Operators change the tool on a small robot arm by hand, and this ring is what they turn. It pulls the tool's rim onto the robot's tool face. Distances are from that face, forward positive.

- Robot side: an M66 × 1.5 male thread in aluminium from −15 to −6, then a plain flange 64 mm across up to the face.
- Tool side: a rim 64 mm across from 0 to 3.5, and a 60 mm body in front of it.
- Behind: the wrist's round cover, 76 mm across, ends at −17. The ring turns with the tool while the cover stands still, and should carry on its line.
- In front: an air fitting on the tool's side begins at about 14.

The tool and its load weigh little over 1 kg, with the load's centre 42 mm in front of the face. Hands may be dry or gloved. Make 40 a year.

The load is small: 1 kg at 42 mm is 0.41 N m, about 6 N across the 64 mm rim. Plastic will do, and acetal runs on an aluminium thread without seizing or grease. At forty a year it is turned from bar.

The ring is 23 mm long and starts 1 mm in front of the cover, at the cover's 76 mm. Its thread takes in all 9 mm of the male thread, six turns.

At the front a lip 3.5 mm thick, bored 60.4 mm, passes the tool's body and catches 1.8 mm of its rim all round. Between thread and lip the bore clears the flange and rim by 0.2 mm or more, so only the lip presses.

For grip, 64 shallow flutes are cut 0.5 mm deep with a round cutter of 4.76 mm. They follow a slight cone, from 76 mm down to 71 mm at the front, which ends well short of the air fitting.

CAD program (FreeCAD, mm):

```python
"""Collar. Z runs forward along the tool's axis, and the robot's tool face is at z = 98."""

import math
import FreeCAD as App
import Part
from FreeCAD import Vector

SEAM_6 = 81
RUNNING_GAP = 1
COLLAR_R = 38
TOOL_THREAD, TOOL_D, TOOL_RIM = 66, 60, 64
HUB_END = 92
COLLAR_LIP = 101.5
COLLAR_END = 105
COLLAR_TIP_R, COLLAR_RIBS, FLUTE_D, FLUTE_DEPTH, FLUTE_START = 35.5, 64, 4.763, 0.5, 84


def contour(start, outside, inside, lead_in=0.3):  # steps (diameter, to z) from start
    """Half the section of a turned shape as (r, z), with a lead-in on each outer corner."""
    def stairs(steps):
        return [(d / 2, z) for (d, end), begin in zip(steps, [start] + [z for _, z in steps]) for z in (begin, end)]
    corners = stairs(outside) + stairs(inside)[::-1]
    points = []
    for a, b, c in zip(corners[-1:] + corners, corners, corners[1:] + corners):
        convex = (b[0] - a[0]) * (c[1] - b[1]) > (b[1] - a[1]) * (c[0] - b[0])
        if convex and min(math.dist(a, b), math.dist(b, c)) > 2.2 * lead_in:
            points += [tuple(q + (p - q) * lead_in / math.dist(n, b) for p, q in zip(n, b)) for n in (a, c)]
        else:
            points.append(b)
    return points


def turn(points):
    corners = [Vector(r, 0, z) for r, z in points]
    profile = Part.Face(Part.makePolygon(corners + corners[:1]))
    return profile.revolve(Vector(0, 0, 0), Vector(0, 0, 1), 360)


COLLAR = contour(SEAM_6 + RUNNING_GAP, [(2 * COLLAR_R, COLLAR_END)],
                 [(TOOL_THREAD, HUB_END + 1), (TOOL_THREAD + 0.4, HUB_END + 5), (TOOL_RIM + 0.4, COLLAR_LIP), (TOOL_D + 0.4, COLLAR_END)])


def collar_radius(z):
    return COLLAR_R + (COLLAR_TIP_R - COLLAR_R) * (z - FLUTE_START) / (COLLAR_END - FLUTE_START)


sections = []
for z in (FLUTE_START, COLLAR_END + 1):
    center = Vector(collar_radius(z) + FLUTE_D / 2 - FLUTE_DEPTH, 0, z)
    sections.append(Part.Wire(Part.makeCircle(FLUTE_D / 2, center)))
flute = Part.makeLoft(sections, True)

collar = turn(COLLAR)
collar = collar.cut(turn([(COLLAR_R, FLUTE_START), (COLLAR_R, COLLAR_END), (COLLAR_TIP_R, COLLAR_END)]))
for i in range(COLLAR_RIBS):
    collar = collar.cut(flute.rotated(Vector(0, 0, 0), Vector(0, 0, 1), i * 360 / COLLAR_RIBS))

result = collar.removeSplitter()
Part.show(result)
```
